A roller presses down the top run of a track belt on a robot's swinging arm. This part carries the roller and sets the belt's tension.

Measured outward from the arm plate's face:
- The roller is 53 mm wide, from 9.5 to 62.5 mm, and turns on two 6804 bearings (20 × 32 × 7) at 10.5 to 17.5 and 54.5 to 61.5 mm. They slide on by hand. A loose ring, 20 × 23 × 1 mm, follows at 61.5 to 62.5 mm and keeps the washer off the bearing's outer ring.
- One M8 screw of class 10.9 comes through from the outer end into a rod behind the plate, under a 24 mm washer.
- The roller's axis must be adjustable by 4 mm to each side of that screw, from outside, with the belt on.
- Load: 1.5 kN across the axis, in the roller's middle.
- Mud, water and grit.
- Needed: 120 a year.

One screw has to hold the pin and also let it move, so I make the pin an eccentric. Its 8.4 mm hole lies 4 mm off the axis. With the screw loosened, a bar in a 5 mm cross hole turns the 28 mm foot, and the roller swings round the screw.

The journal is 19.98 mm, so the bearings slide on. A 23 mm shoulder, 1 mm high, touches the first inner ring alone. The journal ends 0.2 mm past the roller, which keeps the washer from pinching it.

The load acts 36 mm out from the plate: 54 N m. On the foot's short side, 9.5 mm from the screw, that asks for 5.7 kN of clamping. Friction asks for more, as it alone keeps the foot from slipping and the eccentric from turning. At 0.15 the load itself takes 10 kN, and its 6 N m about the screw (1.5 kN × 4 mm), held at a radius of about 9 mm, another 4.4 kN: 14.4 kN in all. The M8 screw gives about 19 kN when tightened to 30 N m. The hole leaves only 1.8 mm of wall on one side of the journal; bending there is about 64 MPa. The screw adds more: its 19 kN on 258 mm² is 74 MPa, and as it pulls 4.9 mm off the section's middle, its 92 N m press the same wall with another 154 MPa. That makes about 290 MPa. Stainless 303 turns well and resists rust in the mud, but annealed it yields from about 200 MPa. So the pin must be made of 17-4PH stainless in condition H1150, which resists rust as well and yields above 700 MPa.

CAD program (FreeCAD, mm):

```python
"""Flipper roller pin. z runs outward from the robot's middle: the arm plate's face is at z = 116. The roller's axis is at x = y = 0."""

import FreeCAD as App
import Part
from FreeCAD import Vector

LEAD_IN = 0.5
SLIDE = 0.02  # the play between a bearing's ring and a journal or seat on which it slides
BEARINGS = {"688": (8, 16, 5), "6901": (12, 24, 6), "6002": (15, 32, 9), "6004": (20, 42, 12),
            "6803": (17, 26, 5), "6804": (20, 32, 7), "6807": (35, 47, 7), "6908": (40, 62, 12), "6910": (50, 72, 12)}  # ISO 15: bore, outside, width
RIM_W = 46
DISC_T = 5
PLATE_X, PLATE_T = 108, 8
DISC_X = 124
RIM_X = DISC_X + DISC_T
ROLLER_W = 53
ROLLER_BEARING = BEARINGS["6804"]
ROLLER_SUNK = 1
ROLLER_RING = 23
ECCENTRIC = 4
C = LEAD_IN
ROLLER_PLAY = 0.2  # endwise, under the washer


def roller_pin(foot, belt, width, hole=0):
    """From the face that it stands on to past the roller of the belt that starts at belt."""
    start, journal = belt + (RIM_W - width) / 2, ROLLER_BEARING[0] - SLIDE
    return [(hole, foot), (28, foot, C), (28, start, C), (ROLLER_RING, start), (ROLLER_RING, start + ROLLER_SUNK), (journal, start + ROLLER_SUNK),
            (journal, start + width + ROLLER_PLAY, 0.3), (hole, start + width + ROLLER_PLAY)]


FLIPPER_PIN = roller_pin(PLATE_X + PLATE_T, RIM_X, ROLLER_W)


def chamfered(outline):
    """The corners of a turned outline as points in the XZ plane, with its chamfers cut."""
    corners, points = [Vector(p[0] / 2, 0, p[1]) for p in outline], []
    for k, p in enumerate(outline):
        here = corners[k]
        sides = (corners[k - 1], corners[(k + 1) % len(corners)])
        points += [here + (other - here).normalize() * p[2] for other in sides] if len(p) > 2 else [here]
    return points


def section(outline):
    points = chamfered(outline)
    return Part.Face(Part.makePolygon(points + points[:1]))


outline = FLIPPER_PIN
foot, end = outline[0][1], outline[-1][1]

pin = section(outline).revolve(Vector(0, 0, 0), Vector(0, 0, 1), 360)
pin = pin.cut(Part.makeCylinder(8.4 / 2, end - foot, Vector(-ECCENTRIC, 0, foot)))
pin = pin.cut(Part.makeCylinder(5 / 2, 9, Vector(14, 0, foot + 4.6), Vector(-1, 0, 0)))  # for the bar that turns it

result = pin.removeSplitter()
Part.show(result)
```
